Along the foot of each side of an outdoor cabinet, a member has to join the front and rear corner posts, which are 63.5 mm square and stand 1623 mm apart. It lies on a skid channel whose flange reaches 50 mm in from the cabinet's side, next to a floor sheet that begins 52 mm in; measured from the front post, it carries two rails 31.75 mm square across its top, centred at 136.5 and 288.5 mm, and an upright from 346.5 to 410 mm, where a cross member also meets its inner side, while strips for the side panels stand along its outer top edge. When a crane lifts the 1300 kg machine by its posts, take half the weight, 6.4 kN, as spread along this member; the yearly need is 200.

This is a plain length of S235 tube, 63.5 wide, 76.2 high and 3 mm thick, sawn to 1623 mm to fit between the posts. Its width equals theirs, so it is flush with them inside and out. It also covers the skid's 50 mm flange and the 2 mm gap beside it, and laps the floor sheet by 11.5 mm, so one member ties skid and floor together.

Lifted by the posts, it bends with 6400 × 1623 / 8 = 1.3 million N·mm. Over a section modulus of about 17,100 mm³ that is 76 MPa, even without help from the skid channel below. The flat top seats the rails and the upright directly.

Both ends are welded shut against the posts. A 4 mm hole in the inner wall, 60 mm from one end, lets the heated air out during welding. The sill is powder coated with the finished frame.

The model, in build123d:

```python
"""Side sill. It lies along z with the origin at its middle; y is up, and the +x wall faces the inside of the cabinet."""

from build123d import *

DEPTH = 1750
HEIGHT = 2000
POST = 63.5
SILL_H = 76.2
TUBE_WALL = 3
TUBE_R = 6
WELD_VENT_D, WELD_VENT_INSET = 4, 60  # lets the air out of a tube that is welded shut


def drill(points, d, plane=Plane.XY, depth=None):
    """Holes square to a plane of the piece being built: through all, or depth to each side of it."""
    if points:
        with Locations(*[plane.location * Pos(*point) for point in points]):
            Cylinder(d / 2, 2 * (depth or HEIGHT), mode=Mode.SUBTRACT)


def tube(w, h, length, wall=TUBE_WALL, r=TUBE_R):
    """Hollow section along z, about its middle."""
    with BuildPart() as part:
        with BuildSketch():
            RectangleRounded(w, h, r)
            RectangleRounded(w - 2 * wall, h - 2 * wall, r - wall, mode=Mode.SUBTRACT)
        extrude(amount=length / 2, both=True)
    return part.part


w = POST
h = SILL_H
length = DEPTH - 2 * POST

with BuildPart() as part:
    add(tube(w, h, length))
    drill([(0, WELD_VENT_INSET - length / 2)], WELD_VENT_D, Plane.YZ.offset(w / 2), TUBE_WALL)

result = part.part
```
